The upper shell of a drinks robot's wheeled base. Sizes in mm from the joint plane with the bottom cover, on the robot's centre line; "ahead" and "behind" count from the neck's axis.

- Bottom cover: outline 330 × 510, corners R80, from 320 ahead to 190 behind; lip 2 high, 1.45 inside the outline. Screw lands 4 up at ±75/294, ±142/228 ahead and ±140/8, ±128/155 behind.
- Chassis: top face 23.5 up. Tube plates 44 × 60 on it at ±74/30 and 0/240 ahead; cables at 74/13 behind and 0/278 ahead.
- Two feet stand 30 up; screws from below at ±74, 85 ahead and 30 behind.
- Wheels 150 × 26 at ±147/126 ahead, axles 1 below the plane, removed sideways. Their rocker lets the axles go 5 up and 4 ahead, or 4 down and 3 back, where they hang when the base is lifted.
- Two 16 mm ranger cans at the nose, ±13, on the plane.
- Switch 19 × 12.7, socket 8 and fuse 12 across, 157 behind, at 34, -34 and 0.
- Spilled drinks must not run in.
- 2,000 a year.

The cover needs a smooth deck, wheel guards and many seats in one piece, which at 2,000 a year points to injection-moulded ABS. The wall is 2.5 mm and the sides lean 2° for the mould.

The guards are 92 mm in radius round the axles and blend into the deck. Their outer sides have arches of 77 mm radius, so the 150 mm wheel passes sideways with 2 mm to spare while the rocker is level. On a lifted base the wheel hangs 3 mm further back and would catch the arch by 0.8 mm, so it is held up level as it is drawn off.

The deck's underside lies 4 mm above the chassis. Ribs and four 7.5 mm pegs fill that gap, and the pegs take the pull of the foot screws, so the deck is not bent down.

Each opening for a tube has an upstand 5 mm high, and switch, socket and fuse sit on a plinth 3 mm high; spilled drink runs round them. Eight bosses take the screws from the bottom cover, and a rebate along the edge takes its lip. The bosses are 2.35 mm thick at the root, where 1.5 mm is usual on a 2.5 mm wall, and would draw sink marks in a deck of full thickness. So the deck is thinned from inside to 1.75 mm over an 11 mm circle round each boss. The largest ball that fits into the root is then 2.55 mm across, and 2.6 mm at the rear corners, hardly more than the 2.5 mm of the plain wall; under the full deck it would be 3.05 mm. The thinning follows the deck's rounded edge, which the rear corner bosses reach.

The model, in build123d:

```python
"""Base cover."""

import math
from functools import cache
from build123d import *

WALL, RIB, DRAFT = 2.5, 1.5, 1.5
ROOT = WALL / 2  # radius of the inside corners between walls
LIP, MID = 2, 1.45  # height of the lip that locates one half shell in the other, and its distance from the outside
BIG, SMALL = 3.5, 2.9  # tapping screws for shells and for boards
PILOT = {BIG: 2.8, SMALL: 2.3}
BOSS_FLOOR = 1.75  # the deck is thinned to this round the root of a boss
CLEAR = 3.9
WHEEL_Y, WHEEL_R, WHEEL_X = -126, 75, 147
BASE_W, BASE_FRONT, BASE_REAR, BASE_CORNER = 330, -320, 190, 80
DECK_Z, BASE_SPLIT, BASE_FLOOR, DECK_EDGE, FLOOR_EDGE = 106, 76, 36, 19, 28
CHASSIS_TOP = 99.5
GUARD_R, GUARD_W, GUARD_EDGE = 92, 48, 19
ARCH_R = WHEEL_R + 2  # a wheel comes off through its guard's side, by its one screw
WELL_X, WELL_HALF = 128.5, 82  # the wheels' wells in the bottom cover
BASE_TIES = [(s * x, y) for x, y in ((75, -294), (142, -228), (140, 8), (128, 155)) for s in (1, -1)]
POST_Y = -240
SWITCH_AT, JACK_AT, FUSE_AT = (34, 157), (-34, 157), (0, 157)
PLINTH, UPSTAND = (104, 25, 3), 5  # spilled drink runs round the plinth under these three, and round the deck's openings
PLINTH_Z = DECK_Z + PLINTH[2]
SONAR_CAN = 16
BASE_SONAR = 13
LEG_X = 74
FOOT_BOSSES = (-85, 30)
FOOT_SCREWS = [(s * LEG_X, y) for s in (1, -1) for y in FOOT_BOSSES]


def seam_face(solid):
    """The flat side of a half body."""
    return Sketch([f for f in solid.faces().filter_by(GeomType.PLANE) if abs(f.center().Z) < 1e-3 and abs(f.normal_at().Z) > 0.999])


def seam_rebate(form, side):
    """The room for the other half's lip."""
    return Part([Solid.extrude(face, (0, 0, side * (LIP + 0.2))) for face in seam_face(form(side, MID - 0.25)).faces()])


def half_shell(form, side, lip=0):
    """A half body, hollowed to the wall. lip: 1 gives it the lip along its seam, -1 the rebate that takes it."""
    with BuildPart() as shell:
        add(form(side, 0))
        add(form(side, WALL), mode=Mode.SUBTRACT)
        if lip > 0:
            extrude((seam_face(form(side, MID)) - seam_face(form(side, WALL))).faces(), LIP, dir=(0, 0, -side))
        if lip < 0:
            add(seam_rebate(form, side), mode=Mode.SUBTRACT)
    return shell.part


def peg(x, y, z0, z1, d, draft=0.0):
    """A round peg of diameter d at z0, which grows by its draft toward z1."""
    length, at = abs(z1 - z0), Plane((x, y, z0), z_dir=(0, 0, z1 - z0))
    return Solid.make_cone(d / 2, d / 2 + length * math.tan(math.radians(draft)), length, at) if draft else Solid.make_cylinder(d / 2, length, at)


def rod(a, b, d):
    """A cylinder from point a to point b."""
    way = Vector(b) - Vector(a)
    return Solid.make_cylinder(d / 2, way.length, Plane(a, z_dir=way))


def pad(x, y, z0, z1, w, h, r=0.0, draft=DRAFT):
    """A rectangle with round corners at z0, which grows by its draft toward z1."""
    with BuildPart() as part:
        with BuildSketch(Plane((x, y, z0))):
            RectangleRounded(w, h, r) if r else Rectangle(w, h)
        extrude(amount=z1 - z0, taper=-draft)
    return part.part.solid()


def boss(x, y, tip, root, screw=BIG, lead=0):
    """A screw boss from its tip to beyond the wall, cored through. A long one starts with a wider lead, which steps its core pin."""
    start = tip + math.copysign(lead, root - tip)
    post = peg(x, y, tip, root, 2 * screw - 0.4 - 2 * lead * math.tan(math.radians(0.55)), 0.55) - peg(x, y, start, root, PILOT[screw], -0.55)
    return post - peg(x, y, start, tip, screw + 0.15, 0.55) if lead else post


def within(form, features):
    """Bosses, wells and ribs, cut off in the middle of the wall that they stand on."""
    return [solid for feature in features for solid in (feature & form).solids()]


def creases(builder):
    """The edges at which the last feature meets a half body, but for those in its seam."""
    return [e for e in builder.edges(Select.NEW) if abs((e @ 0.5).Z) > 1]


def guard_form(s, inset):
    axle = WHEEL_R - BASE_SPLIT
    with BuildPart() as guard:
        add(rod((100, WHEEL_Y, axle), (200, WHEEL_Y, axle), 2 * (GUARD_R - inset)))
        add(pad(WHEEL_X, WHEEL_Y, -12, 100, GUARD_W + 1 - 2 * inset, 260, 0, -2), mode=Mode.INTERSECT)
        fillet(guard.edges().filter_by(GeomType.ELLIPSE), GUARD_EDGE - inset)
        split(bisect_by=Plane.XY)
    return guard.part.solid() if s > 0 else guard.part.solid().mirror(Plane.YZ)


@cache
def base_form(side, inset):
    """Side 1: the deck with the wheels' guards. Side -1: the bottom, with the wheels' wells."""
    height, edge = (DECK_Z - BASE_SPLIT, DECK_EDGE) if side > 0 else (BASE_SPLIT - BASE_FLOOR, FLOOR_EDGE)
    with BuildPart() as base:
        add(pad(0, (BASE_FRONT + BASE_REAR) / 2, 0, side * (height - inset), BASE_W - 2 * inset, BASE_REAR - BASE_FRONT - 2 * inset, BASE_CORNER - inset, -2))
        fillet(base.edges().group_by(Axis.Z)[-1 if side > 0 else 0], edge - inset)
        if side > 0:
            add([guard_form(s, inset) for s in (1, -1)])
            fillet(creases(base), ROOT + inset)
        else:
            add([pad(s * (WELL_X + 40), WHEEL_Y, 1, -50, 80 + 2 * inset, 2 * (WELL_HALF + inset), 6 + inset) for s in (1, -1)], mode=Mode.SUBTRACT)
            fillet(creases(base), ROOT + WALL - inset)
    return base.part.solid()


def base_notches(side):
    """The ranger's two openings, and the wheels' arches or the axles' passages."""
    near, far, d = (156, 180, 2 * ARCH_R) if side > 0 else (120, 134, 44)
    return [*(rod((x, BASE_FRONT - 5, 0), (x, BASE_FRONT + 8, 0), SONAR_CAN + 0.2) for x in (BASE_SONAR, -BASE_SONAR)),
            *(rod((s * near, WHEEL_Y, 0), (s * far, WHEEL_Y, 0), d) for s in (1, -1))]


def deck_windows():
    """Under the feet and the post, as (x, y, width, length, corner)."""
    return [*((s * LEG_X, -20, 47, 84, 6) for s in (1, -1)), (0, POST_Y - 6, 47, 75, 7)]


def deck_openings():
    # Under the feet and the post, and for switch, socket and fuse
    z0, z1, lift = CHASSIS_TOP - BASE_SPLIT - 1, DECK_Z - BASE_SPLIT + UPSTAND + 1, PLINTH[2]
    return [*(pad(x, y, z0, z1, *size) for x, y, *size in deck_windows()), pad(*SWITCH_AT, z0 + lift, z1, 19, 12.7, 0, 1),
            peg(*JACK_AT, z0 + lift, z1, 8.1, 1), peg(*FUSE_AT, z0 + lift, z1, 12.1, 1)]


def foot_holes():
    return [peg(x, y, CHASSIS_TOP - BASE_SPLIT, DECK_Z - BASE_SPLIT + 1, CLEAR, 1) for x, y in FOOT_SCREWS]


def plinth_form(inset):
    w, h, _ = PLINTH
    return pad(*FUSE_AT, PLINTH_Z - BASE_SPLIT - inset, CHASSIS_TOP - BASE_SPLIT + 2, w - 2 * inset, h - 2 * inset, 8 - inset, 15)


seat, top = CHASSIS_TOP - BASE_SPLIT, DECK_Z - BASE_SPLIT
under = top - WALL
with BuildPart() as cover:
    add(half_shell(base_form, 1, -1))
    add([plinth_form(0) - base_form(1, MID), *(pad(x, y, top + UPSTAND, top - 1, w + 3.6, h + 3.6, r + 1.8) for x, y, w, h, r in deck_windows())])
    fillet(cover.edges(Select.NEW), ROOT)
    add(plinth_form(WALL), mode=Mode.SUBTRACT)
    fillet(cover.edges(Select.LAST).group_by(Axis.Z)[-1], ROOT)
    add([peg(x, y, seat, under + 1, 7.5, 1) for x, y in FOOT_SCREWS])
    add([pad(x, y, seat, under + 1, w, h, 0, 1) for x, y, w, h in ((0, -190, 200, RIB), (0, -100, 200, RIB), (0, 34, 90, RIB), (56, -232, RIB, 70), (-56, -232, RIB, 70))])
    # Dishes 11 across in the deck's underside, so that the bosses draw no sink marks; they follow the deck's rounded edge
    dish_room = Pos(0, 0, MID - BOSS_FLOOR) * base_form(1, MID)
    add(within(dish_room, [peg(x, y, top, 15, 10.4, 10) for x, y in BASE_TIES]), mode=Mode.SUBTRACT)
    add(within(base_form(1, MID), [boss(x, y, 4, 32) for x, y in BASE_TIES]))
    add([*deck_openings(), *foot_holes(), *base_notches(1)], mode=Mode.SUBTRACT)

result = cover.part
```
